A cord that turns endlessly in its handle needs a round track for its neutral pole, rubbed by a spring leaf at a radius of 4 mm with up to 3 N. From the rear face of the fixed plate that carries the leaf, the leaf touches about 7.4 mm behind; a plastic rotor fills the track's inside and covers its outside from 9.5 to 22.7 mm, and the neutral core's copper, 1.15 mm across, is soldered on behind that, off the axis. The live pole is a 2.2 mm pin on the axis and must stay at least 2.5 mm away, the track must neither turn nor slide in the rotor, and 100,000 a year are wanted.

Track and solder terminal can be one piece if a tube is cut at a slant. I take brass tube, 8 mm outside with a 0.3 mm wall, which leaves 2.6 mm to the pin. The plastic inside supports this thin wall against the leaf.

The front is cut square, 3.5 mm behind the plate, so 6 mm of full track lies bare. The rear is mitred, so the tube is 8.8 mm long on one side and 22.7 mm on the other. Two pieces share each slanted cut, and sawing wastes only the blade's width.

The long side forms a tongue that stands 3.5 mm out of the rotor. A 1.2 mm eye, drilled in a jig, takes the neutral core for soldering. Most of the slanted edge is buried in the plastic, which keeps the tube from sliding back. Forward, where a turn would also drive it, the rotor's nose holds it: the nose is 7.8 mm across there and laps the square front end by 0.2 mm all round. Nickel plating finishes it.

CAD program (OpenSCAD, mm):

```openscad
/* Swivel ring. Its rear end is mitred to a tongue, which stands out of the rotor and has an eye for the neutral core. X runs rearward along the axis, and the rear face of the fixed plate is at x = 118. */

$fn = 96;

SLIP_R = 4;
SLIP_WALL = 0.3;
SLIP_FROM = 121.5;
SLIP_TO = 144.2;
SLIP_MITRE = 60;
SLIP_EYE = 142.3;
WIRE_HOLE = 1.2;
SLIP_CUT = SLIP_TO - SLIP_R * tan(SLIP_MITRE);
drilled = true;

module ring() {
    translate([SLIP_FROM, 0, 0])
        rotate([0, 90, 0])
            linear_extrude(SLIP_TO + 1 - SLIP_FROM)
                difference() {
                    circle(SLIP_R);
                    circle(SLIP_R - SLIP_WALL);
                }
}

// the waste behind the mitre, 1 mm clear of the tube all round
reach = SLIP_R + 1;
run = reach * tan(SLIP_MITRE);

module waste() {
    rotate([90, 0, 0])
        linear_extrude(2 * reach, center = true)
            polygon([
                [SLIP_CUT + run, -reach],
                [SLIP_CUT + run, reach],
                [SLIP_CUT - run, reach]
            ]);
}

module eye() {
    translate([SLIP_EYE, 0, -SLIP_R])
        cylinder(d = WIRE_HOLE, h = 2, center = true);
}

difference() {
    ring();
    waste();
    if (drilled) eye();
}
```
